The electrics box of an outdoor mower needs its left wall, which stands against the inner face of the hull's side and starts at the rear plate's front face (the datum for lengths). It carries one edge of a 5 kg lift-out tray, held by M6 screws 18 and 199 mm forward and 17 mm in from the hull's inner face. Heights count from the tray's underside: the hull's side ends at 23 mm, and a foam-sealed upper box rests at 117 mm; its front flange folds down there, with its inner face 211 mm forward and an inside radius of 1.5 mm. The wall also takes four fittings for 22 mm panel holes, with heads 40, 38 and 38 mm across and one 34 mm square, whose inside nuts must stay between 34 and 190 mm forward so that the tray can pass; the yearly need is 200.

The tray needs a shelf and the switches need a flat panel, so I fold both from one laser-cut sheet of 3 mm S235. The shelf turns 30 mm inward with its top at the tray's underside. Two 8.7 mm holes in it take pressed-in M6 nuts, so the tray's screws go in from above without a spanner below.

The wall is 209.5 mm long, so that it ends where the bend of the upper box's front flange begins. It laps the hull's side by 26 mm, which gives a seam to weld, and ends at 117 mm under the foam.

Four heads in one row would need 150 mm before any finger room. I set three at 60 mm pitch near the top and the fourth 38 mm lower, between two of them. The 40 mm stop button then stands 9 mm clear of the nearest switch. The holes are 22.5 mm, for coated edges.

CAD program (FreeCAD, mm):

```python
"""Box side left, drawn where it stands in the machine: x to the right from the middle, y forward from the rear plate's rear face, z up from the ground.

The brief's datums lie at y = 4 (the rear plate's front face), z = 360 (the tray's underside) and x = -267 (the hull's inner face).
The wall is drawn on the right and then mirrored; the pairs in PANEL are (y, z).
"""

import math
import FreeCAD as App
import Part
from FreeCAD import Vector

X, Y, Z = Vector(1, 0, 0), Vector(0, 1, 0), Vector(0, 0, 1)
WALL_X = 271
WALL_T = 4
INNER_X = WALL_X - WALL_T
REAR_T = 4
BOX_L, BOX_Z, BOX_T, LEDGE_Z = 215, 477, 3, 360
TRAY_SCREWS = [(x, y) for x in (-250, 250) for y in (22, 203)]
TOP_T = 1.5
PANEL = {"Charging socket": (176, 445), "Stop button": (116, 447), "Engine switch": (56, 447), "Power switch": (86, 409)}
PANEL_D = 22
CLINCH = {4: (5.4, 7.9, 2), 5: (6.4, 8.7, 2), 6: (8.7, 11, 4)}  # self-clinching nuts: shank, body, height


def bend(centre, r):
    """Quarter arc of radius r from the ledge up into the wall."""
    middle = centre + (X - Z) * (r * math.sqrt(0.5))
    return Part.Arc(centre - Z * r, middle, centre + X * r).toShape()


def folded():
    """Section of folded sheet, in the plane y = REAR_T; the bend's inside radius is the sheet's thickness."""
    centre = Vector(INNER_X - 2 * BOX_T, REAR_T, LEDGE_Z + BOX_T)
    outer, inner = bend(centre, 2 * BOX_T), bend(centre, BOX_T)
    ledge_bottom = Vector(INNER_X - 30, REAR_T, LEDGE_Z - BOX_T)
    ledge_top = Vector(INNER_X - 30, REAR_T, LEDGE_Z)
    wall_outer = Vector(INNER_X, REAR_T, BOX_Z)
    wall_inner = Vector(INNER_X - BOX_T, REAR_T, BOX_Z)
    return Part.Face(Part.Wire([
        Part.LineSegment(ledge_bottom, centre - Z * (2 * BOX_T)).toShape(),
        outer,
        Part.LineSegment(centre + X * (2 * BOX_T), wall_outer).toShape(),
        Part.LineSegment(wall_outer, wall_inner).toShape(),
        Part.LineSegment(wall_inner, centre + X * BOX_T).toShape(),
        inner,
        Part.LineSegment(centre - Z * BOX_T, ledge_top).toShape(),
        Part.LineSegment(ledge_top, ledge_bottom).toShape(),
    ]))


def drill(part, d, starts, way, depth):
    return part.cut([Part.makeCylinder(d / 2, depth, Vector(*p), way) for p in starts])


def box_side(*hole_sets):
    part = folded().extrude(Y * (BOX_L - REAR_T - TOP_T))
    part = drill(part, CLINCH[6][0], [(x, y, LEDGE_Z) for x, y in TRAY_SCREWS if x > 0], Z * -1, BOX_T)
    for d, centres in hole_sets:
        part = drill(part, d, [(INNER_X, *c) for c in centres], X * -1, BOX_T)
    return part


def make_box_side_left():
    return box_side((PANEL_D + 0.5, PANEL.values())).mirror(Vector(0, 0, 0), X)


result = make_box_side_left()
Part.show(result)
```
